- Purpose: keep two opposite arm roots of a quadcopter from shifting in their bolted joint. The M4 bolts sit in 4.5 mm holes and would let them creep.
- Datum: midway between the two roots, x along the line joining them.
- Roots: round ends of 10 mm radius, centred at x = ±35.76, 8 mm thick.
- Flat plates lie above and below, 8 mm apart.
- Room: on one side, screw heads 5.7 mm across at (±18, -9.4); on the other, a cable-tie head starts 9.2 mm from the line.
- Load: rotor torque of 0.6 N m on bolts 30 mm apart, so 20 N sideways at a root, square to its arm (the arms lie 41° from the line) and away from the other root.
- It is boxed in once the joint is closed.
- 600 a year; outdoors.

20 N is a small load. What counts in the key is fit, because any gap here lets a root move inwards. The key is cut from 8 mm 6061-T6, the same thickness as the roots, by routing, then anodised.

Each end is hollowed to a 10.05 mm radius, leaving 0.05 mm around the root. Like a flat end, it only stops a root moving inwards; the hollow keeps the key itself from slipping out from between the roots. It doesn't hold a root sideways, since the key can swing about the other root, nor outwards, where the rotor torque pushes. There the key misses its purpose: a root could shift by the 0.25 mm that its bolt hole leaves on each side. The bolts' grip has to hold the 20 N, so they must be tightened to 1.5 N m, with thread lock. That clamps a root with about 1.5 / (0.2 × 0.004) = 1,900 N, and at a friction of 0.15 on its two faces it holds about 560 N. Between the hollows 51.4 mm of solid metal remains.

The width is 12 mm. That clears the screw heads by about 0.6 mm, so there is no room for more. The hollows' tips are rounded to 1 mm. It has no holes or screws, since the roots and the two plates trap it.

CAD program (CadQuery, mm):

```python
"""Arm key."""

import math
import cadquery as cq

SPAN = 390  # between neighbouring rotor axes
ARM_ANGLE = 41  # from the x axis
ARM_W, ARM_T = 20, 8
INNER_BOLT = -211  # along the arm, from the rotor axis
KEY_W, KEY_PLAY = 12, 0.05

reach = round(SPAN / 2 + INNER_BOLT * math.cos(math.radians(ARM_ANGLE)), 3)
r = ARM_W / 2 + KEY_PLAY
corner = reach - math.sqrt(r**2 - (KEY_W / 2) ** 2)

key = (
    cq.Workplane("XY")
    .moveTo(-corner, -KEY_W / 2)
    .lineTo(corner, -KEY_W / 2)
    .threePointArc((reach - r, 0), (corner, KEY_W / 2))
    .lineTo(-corner, KEY_W / 2)
    .threePointArc((r - reach, 0), (-corner, -KEY_W / 2))
    .close()
    .extrude(ARM_T)
    .edges("|Z")
    .fillet(1)
)

result = key
```
